- Couples the output of a robot's base gear to the link above it. Datum: the gear's output face, z = 0.
- Gear: a centring recess, 30 mm across and 1.5 mm deep, in which lies the rim of the wires' sleeve, 19 mm across and 1 mm high; twelve M6 threads on a 46 mm circle, 10.5 mm deep. Class 12.9 screws, drawn to 12.5 kN each.
- Link: an 86 mm bore slides over the part, and its inner shoulder lies at z = 14. Twelve radial M5 screws come in at z = 7, at 30° steps halfway between the M6 screws, and reach 8 mm inside the bore.
- A bundle of ten wires runs through the middle and turns with the part. A plastic guide with a round mouth, 13.5 mm across, sits on top, on two M2.5 screws on a 29 mm circle.
- Torque: 192 N m lasting, 333 N m peak, in both directions.
- 300 a year.

Two screw circles at right angles to each other must share one disc 14 mm thick. An M6 head bears on about 44 mm², so 12.5 kN presses with some 280 MPa. That is more than common aluminium stands, and the part is therefore C45 steel, turned from bar, drilled, tapped and blackened.

Friction under the twelve screws carries 12 × 12,500 × 0.15 × 0.023 = 517 N m, against a peak of 333. A 1.4 mm pilot only centres the disc in the gear.

The heads are sunk 6.5 mm, which clears the link and leaves 7.5 mm of steel under them. The rim is 85.96 mm across, so the link slides on with 0.04 mm of play. Its M5 threads are 10 mm deep, and their holes stay more than 4 mm clear of the counterbores.

The 20 mm bore has a 1.5 mm chamfer at its outer end, where the wires come out.

CAD program (build123d, mm):

```python
"""Large roll flange. The gear's output face lies at z = 52 here, and the flange's outer end at z = 66. It takes the next link's radial screws; only the small size, on a hat gear, also carries the sleeve and the shaft seal."""

import math
from types import SimpleNamespace as Sizes
from build123d import *

FIT = 0.04
PITCH = {1.6: 0.35, 2: 0.4, 2.5: 0.45, 3: 0.5, 4: 0.7, 5: 0.8, 6: 1, 10: 1.5}
CLEAR = {1.6: 1.8, 2: 2.4, 2.5: 2.9, 3: 3.4, 4: 4.5, 5: 5.5, 6: 6.6, 10: 11}
HEAD = {1.6: 3, 2: 3.8, 2.5: 4.5, 3: 5.5, 4: 7, 5: 8.5, 6: 10, 10: 16}
COUNTERBORE = {1.6: 3.4, 2: 4.3, 3: 6, 4: 8, 5: 9, 6: 10.5}  # M2 to M4 as the counterbores of DIN 373 cut them
DRILL_POINT = 140
LARGE = Sizes(name="Large", gear=32, cup=Sizes(teeth=14, long=37.8, boss=52, bore=26), ratio=-100, ring=110, ring_pcd=100, ring_top=50, ring_seat=42, ring_screw=50, ring_count=16,
              m=4, count=12, spline=86, flange=14, link_screw=(5, 20), hub_screw=(6, 16), case=94, stator=85, stack=23, winding=5.5, air_gap=63, rotor_bore=51, torque=2.4, rated=192, peak=333,
              keeper=45, dowel=Sizes(d=6, long=14, proud=5, socket=6, r=33, angle=90), springs=5)
MEDIUM = Sizes(name="Medium", gear=25, cup=Sizes(teeth=10, long=31.8, boss=40, bore=20), ratio=-100, ring=85, ring_pcd=77.5, ring_top=43, ring_seat=38.5, ring_screw=45, ring_count=16,
               m=3, count=12, spline=70, flange=12, link_screw=(4, 12), hub_screw=(5, 16), case=72.5, stator=64, stack=18, winding=4.5, air_gap=46, rotor_bore=36, torque=1.25, rated=100, peak=157,
               keeper=35, dowel=Sizes(d=4, long=10, proud=4.3, socket=5, r=28.5, angle=105), springs=3)
SMALL = Sizes(name="Small", gear=17, cup=None, ratio=101, ring=75, ring_pcd=67, ring_top=17, ring_seat=13.5, ring_screw=20, ring_count=8,
              m=3, count=8, spline=60, flange=8, link_screw=(4, 16), hub_screw=(3, 10), case=60, stator=50, stack=14, winding=4, air_gap=35, rotor_bore=26, torque=0.42, rated=31, peak=70,
              keeper=12, springs=1)
HUB_PCD = 46
HUB_RECESS = 30
for size in (LARGE, MEDIUM, SMALL):
    size.teeth_d = round(2.54 * size.gear, 1)
    size.face, size.hub_pcd, size.pilot = (size.ring_top + 2, HUB_PCD, HUB_RECESS) if size.cup else (size.ring_top + 6, 52, size.teeth_d + 3)
    size.top = size.face + size.flange  # the end of a roll joint's flange
    size.link_z = size.face + size.flange / 2  # the radial screws of the next link
    size.stack_top = -1 - size.winding
    size.back = size.stack_top - size.stack - size.winding  # the end of the motor's windings, unused here
    size.lead_r = min(size.stator / 2 - 3, 30)
    size.plate_pcd = size.case - HEAD[2.5] - 0.2
SLEEVE_D = 16
SEAL_D = 32
LARGE.pad, MEDIUM.pad = Sizes(size=(32, 6), at=(2, -22.5)), Sizes(size=(26, 4), at=(0, -19.8))  # sizes of other parts, unused here
FLANGE_GUIDE = Sizes(pcd=29, arms=(0, 180), hub=22, bore=SLEEVE_D + 3.3, deep=1.2, angle=90, saddle=7)  # the cable guide on top of the flange
LAND, LARGE.web, MEDIUM.web, WEB_BORE, SKIRT_PLAY, RING_PLAY = 13, 11, 6, 26, 0.4, 1.2  # these too are unused here


def spot(r, angle, z=0.0):
    return Vector(r * math.cos(math.radians(angle)), r * math.sin(math.radians(angle)), z)


def frame(origin, z_dir, x_dir):
    return Location(Plane(origin, x_dir, z_dir))


def circle_of(pcd, count, z, way=1, first=0.0):
    """Places on a bolt circle; count is a number or the angles."""
    angles = [first + 360 * k / count for k in range(count)] if isinstance(count, int) else count
    return [frame(spot(pcd / 2, a, z), (0, 0, way), spot(1, a)) for a in angles]


def around(d, count, z, first=0.0):
    """Places on a round face, looking outward."""
    angles = [first + 360 * k / count for k in range(count)] if isinstance(count, int) else count
    return [frame(spot(d / 2, a, z), spot(1, a), (0, 0, 1)) for a in angles]


def round_body(*corners):
    """A body of revolution about Z through corners (diameter, z), or (diameter, z, chamfer)."""
    points, outline = [Vector(c[0] / 2, c[1]) for c in corners], []
    for k, (corner, p) in enumerate(zip(corners, points)):
        outline += [p + (q - p).normalized() * corner[2] for q in (points[k - 1], points[(k + 1) % len(points)])] if len(corner) > 2 else [p]
    with BuildPart(mode=Mode.PRIVATE) as body:
        with BuildSketch(Plane((0, 0, 0), (-1, 0, 0), (0, 1, 0))):
            Polygon(*[(p.X, p.Y) for p in outline], align=None)
        revolve(axis=Axis.Z)
    return body.part


def point(d):
    return d / 2 / math.tan(math.radians(DRILL_POINT / 2))


def sink(places, *corners):
    tool = round_body((0, corners[0][1]), *corners, *([(0, corners[-1][1])] if corners[-1][0] else []))
    add([at * tool for at in places], mode=Mode.SUBTRACT, clean=False)


def tapped(places, m, depth):
    """Blind threads, with the tap drill two pitches deeper."""
    core, floor = m - PITCH[m], -depth - 2 * PITCH[m]
    sink(places, (m, 0), (m, -depth), (core, -depth), (core, floor), (0, floor - point(core)))


def counterbored(places, m, above, depth, sizes=COUNTERBORE):
    """Holes for cap screws whose heads bear at the places."""
    sink(places, (sizes[m], above), (sizes[m], 0), (CLEAR[m], 0), (CLEAR[m], -depth))


def flange_screws(j):
    return circle_of(j.hub_pcd, j.count, j.top - j.hub_screw[0] - 0.5)


def guide_screws(g, z):
    return circle_of(g.pcd, g.arms, z)


j = LARGE

pilot = j.face - 1.4
bore = [(SLEEVE_D + 4, pilot), (SLEEVE_D + 4, j.top, 1.5)] if j.cup else [(SEAL_D, pilot, 0.5), (SEAL_D, j.face + 2.5), (SLEEVE_D, j.face + 2.5), (SLEEVE_D, j.top, 0.3)]
with BuildPart() as flange:
    add(round_body((j.spline - FIT, j.top, 0.3), (j.spline - FIT, j.face), (j.pilot - FIT, j.face), (j.pilot - FIT, pilot, 0.3), *bore))
    counterbored(flange_screws(j), j.hub_screw[0], j.hub_screw[0] + 1, j.flange)
    tapped(around(j.spline, j.count, j.link_z, 180 / j.count), j.link_screw[0], 7.5 if j is MEDIUM else j.link_screw[0] + 5)
    tapped(guide_screws(FLANGE_GUIDE, j.top), 2.5, 3.3)

result = flange.part
```
